Fingers must be kept from a toothed belt that runs at 2 m/s round a pulley and two idlers. A 12 mm drive plate already shuts off most of one side. You shut off the rest, 300 times a year.

Datum: the plate's face toward the pulley, its rear edge, and the lower of two M4 threads in that edge, 50 mm apart and central in the thickness. The plate ends 13 mm below the lower thread and 13 mm above the upper one. The pulley's axis is 32 mm in from the edge and 25 mm up, its flanges 43 mm in diameter. The idlers' axes are 69.5 mm in, 2 mm down and 52 mm up, flanges 45 mm; spacers 17 mm in diameter hold them off the plate. Everything ends within 38 mm of the plate's face.

An arm slides up and down, its back 95.5 mm in from the edge. Its belt clamp stands 12 mm off that back, spans 5 to 41 mm from the plate's face, and can rise, on an overrun, to 17 mm below the lower thread. The guard must come off for belt changes.

One folded box of 1.5 mm DC01 does most of this, with the drive plate as its missing side. It is laser-cut, bent and powder-coated black.

The side wall stands 42 mm from the plate's face: 4 mm beyond the axle heads and 1 mm beyond the arm's belt clamp. It reaches forward to 1.5 mm from the arm's back. Top and bottom walls clear the idler flanges by 1.5 mm, which makes the guard 105 mm high. They stop 14.5 mm short of the arm's back, so the belt gets through, and the clamp passes with 2.5 mm to spare if the arm overruns. That gap is the guard's weak point for fingers. Beside the belt it lets one in, and the belt runs onto the idler only 25 mm further on, where ISO 13857 asks for 120 mm. So the guard alone doesn't keep fingers safe: the machine must run behind a fence too high to reach over, at least 850 mm from the belt wherever it travels, with a gate that stops the drive.

The drive plate is only 76 mm high, so plain top and bottom walls would leave a slot of 13 mm open above and below it, and a finger would get through to the idlers. Each of the two walls therefore has a 15 mm lip, turned inward along the plate's face and bent before the walls. It ends 0.5 mm past the plate's edge and 2 mm short of the idlers' spacers.

The rear wall folds across the plate's edge, where two M4 screws hold it. With these out, the guard pulls straight off backwards. The lips are bent first, then the rear, and top and bottom last: the rear's bend is 97 mm long, and between standing walls the lips would leave its punch only 75 mm.

The part in CadQuery (millimetres):

```python
"""Pulley guard. Shuts in the pulley and both idlers; the drive plate is most of its other side.

x points from the plate toward the pulley, y to the rear and z up. The brief's datum is at x = -23 (the plate's face), y = 108 (its rear edge) and z = 112 (the lower thread).
"""

import cadquery as cq

CLEAR = {3: 3.4, 4: 4.5, 5: 5.5, 6: 6.6, 8: 9, 10: 11, 16: 17.5}  # ISO 273, medium

THIN_SHEET = 1.5
DRIVE_PLATE_X, DRIVE_PLATE_BACK = (-35, -23), 108
BUFFER_X = sum(DRIVE_PLATE_X) / 2
GUARD_X, GUARD_Y, GUARD_Z, GUARD_MOUTH = (DRIVE_PLATE_X[1] + 0.5, 20.5), (14, DRIVE_PLATE_BACK + THIN_SHEET), (84.5, 189.5), 27
GUARD_SCREWS = [(BUFFER_X, 112), (BUFFER_X, 162)]
GUARD_LIP = 15  # shuts the slots above and below the drive plate, and stays clear of the idlers' spacers


def block(x, y, z):
    """A box between the two limits given for each axis."""
    return cq.Workplane("XY", origin=(x[0], y[0], z[0])).box(x[1] - x[0], y[1] - y[0], z[1] - z[0], centered=False)


(near, side), (front, back), (low, high), relief = GUARD_X, GUARD_Y, GUARD_Z, 2 * THIN_SHEET + 1
inner_radius, outer_radius = THIN_SHEET, 2 * THIN_SHEET

# Side and rear walls, with one upright bend
wall_z = (low + relief, high - relief)
walls = (
    block((DRIVE_PLATE_X[0], side), (front, back), wall_z)
    .edges(">X and >Y")
    .fillet(outer_radius)
    .cut(
        block((DRIVE_PLATE_X[0], side - THIN_SHEET), (front, back - THIN_SHEET), wall_z)
        .edges(">X and >Y")
        .fillet(inner_radius)
    )
)

# Floor, side and roof, with a lip above and below the drive plate
channel_y = (GUARD_MOUTH, back - relief)
channel = (
    block((near, side), channel_y, (low, high))
    .edges("|Y")
    .fillet(outer_radius)
    .cut(
        block((near + THIN_SHEET, side - THIN_SHEET), channel_y, (low + THIN_SHEET, high - THIN_SHEET))
        .edges("|Y")
        .fillet(inner_radius)
    )
    .cut(block((near, near + THIN_SHEET), channel_y, (low + GUARD_LIP, high - GUARD_LIP)))
)

screw_holes = (
    cq.Workplane("XZ", origin=(0, back, 0))
    .pushPoints(GUARD_SCREWS)
    .circle(CLEAR[4] / 2)
    .extrude(THIN_SHEET)
)

result = walls.union(channel).cut(screw_holes)
```
